Two of these, one at each end, connect a pair of LR44 cells in a toy; that makes 1,000,000 a year. The same part must work on the flat plus face and on the minus cap, which is 9 mm across.

Datum: X 0 is the plane its back rests on, X toward the cells; Z 0 is the mouth of the pocket. The cells' axis is at Z 2.2, and they are pushed in from Z 0 upward. The longest pair puts the cell's face at X 0.9, the shortest at X 1.3. Press with at least 0.3 N on the shortest.

The pocket's roof is at Z 9.2, with a slot 0.3 x 3 mm up to Z 10.2. A 0.4 mm wire is soldered above it; stay below Z 13. Under the roof a recess 4.6 mm wide backs the part at X 0 down to about Z 8; below that the end wall is at X -0.8, and guide ribs leave 4.8 mm of width. It carries 40 mA. The pocket is dry, but opened with wet hands.

The leaf has to give 0.4 mm between long and short cells and still press, in less than a millimetre of depth. Hard 301 spring steel, 0.15 mm thick, does that; at a million a year it is stamped from strip, and nickel plated for solder and contact.

The leaf is 3.6 mm wide and 6.2 mm long from knee to crest, so its stiffness is 3EI/L³ = 2.4 N/mm. It is drawn as it lies against the longest cells. Bent 0.6 mm further in when free, it presses with about 1.4 N there and 0.5 N on the shortest. The bending stress is about 650 MPa, within hard 301.

The crest is at Z 2.1, close to the cell's centre, so it meets face or cap alike. Below it the tip turns back 38° and lets a cell slide in. A 4.4 mm plate stops against the roof, and a 2.8 mm tag with a 1.5 mm hole reaches Z 12.7 for the wire.

CAD program (CadQuery, mm):

```python
"""Cell contact. The result's back lies at X -5.6, where the brief has X 0; Z is the brief's."""

import math
import cadquery as cq

CELL_H = 5.4
POCKET_X = 0.7
CONTACT_T = 0.15
CONTACT_BEND_R = 0.9
CONTACT_X, CONTACT_WIDTH, LEAF_WIDTH, TAG_WIDTH, TAG_HOLE_D = 6.3, 4.4, 3.6, 2.8, 1.5
CONTACT_TOP, CONTACT_SHOULDER, CONTACT_KNEE, CONTACT_CREST, TAG_HOLE_Z = 12.7, 9.2, 8.3, 2.1, 11.4
LEAD_IN_ANGLE, LEAD_IN_LENGTH = 38, 2.4  # the free tips stand 12 apart
CONTACT_SIDE = [(TAG_WIDTH / 2, CONTACT_TOP + 1), (TAG_WIDTH / 2, CONTACT_SHOULDER), (CONTACT_WIDTH / 2, CONTACT_SHOULDER),
                (CONTACT_WIDTH / 2, CONTACT_KNEE + 0.2), (LEAF_WIDTH / 2, CONTACT_KNEE + 0.2), (LEAF_WIDTH / 2, -1)]


def leaf_angle():
    """The slant at which the leaf's crest just meets the cell."""
    return math.degrees(math.atan2(CONTACT_X - CELL_H - CONTACT_T + 0.05, CONTACT_KNEE - CONTACT_CREST))


def strip_side(corners, distance):
    """The corners of a strip's centre line, moved sideways; each has the slants before and after it."""
    points = []
    for (x, z), before, after in corners:
        middle = (before + after) / 2
        reach = distance / math.cos((after - before) / 2)
        points.append((x + reach * math.cos(middle), z + reach * math.sin(middle)))
    return points


def bend_edge(point):
    """The edge across the strip at a corner of its profile."""
    return cq.selectors.NearestToPointSelector((point[0], 0, point[1]))


def make_contact():
    # A leaf on a plate with a solder tag, with X = 0 on the back of its recess
    mid, slant, back = CONTACT_T / 2, math.radians(leaf_angle()), math.radians(LEAD_IN_ANGLE)
    crest = (mid + (CONTACT_KNEE - CONTACT_CREST) * math.tan(slant), CONTACT_CREST)
    tip = (crest[0] - LEAD_IN_LENGTH * math.sin(back), CONTACT_CREST - LEAD_IN_LENGTH * math.cos(back))
    corners = [((mid, CONTACT_TOP), 0, 0), ((mid, CONTACT_KNEE), 0, slant), (crest, slant, -back), (tip, -back, -back)]
    front, rear = strip_side(corners, mid), strip_side(corners, -mid)
    strip = (
        cq.Workplane("XZ")
        .polyline(front + rear[::-1]).close()
        .extrude(CONTACT_WIDTH, both=True)
        # The knee bends about the front, the crest about the rear
        .edges(bend_edge(front[1]) + bend_edge(rear[2])).fillet(CONTACT_BEND_R)
        .edges(bend_edge(rear[1]) + bend_edge(front[2])).fillet(CONTACT_BEND_R + CONTACT_T)
    )
    outline = (
        cq.Workplane("YZ")
        .polyline(CONTACT_SIDE + [(-y, z) for y, z in CONTACT_SIDE[::-1]]).close()
        .moveTo(0, TAG_HOLE_Z).circle(TAG_HOLE_D / 2)
        .extrude(2, both=True)
    )
    return strip.intersect(outline)


contact = make_contact()

result = contact.translate((POCKET_X - CONTACT_X, 0, 0))
```
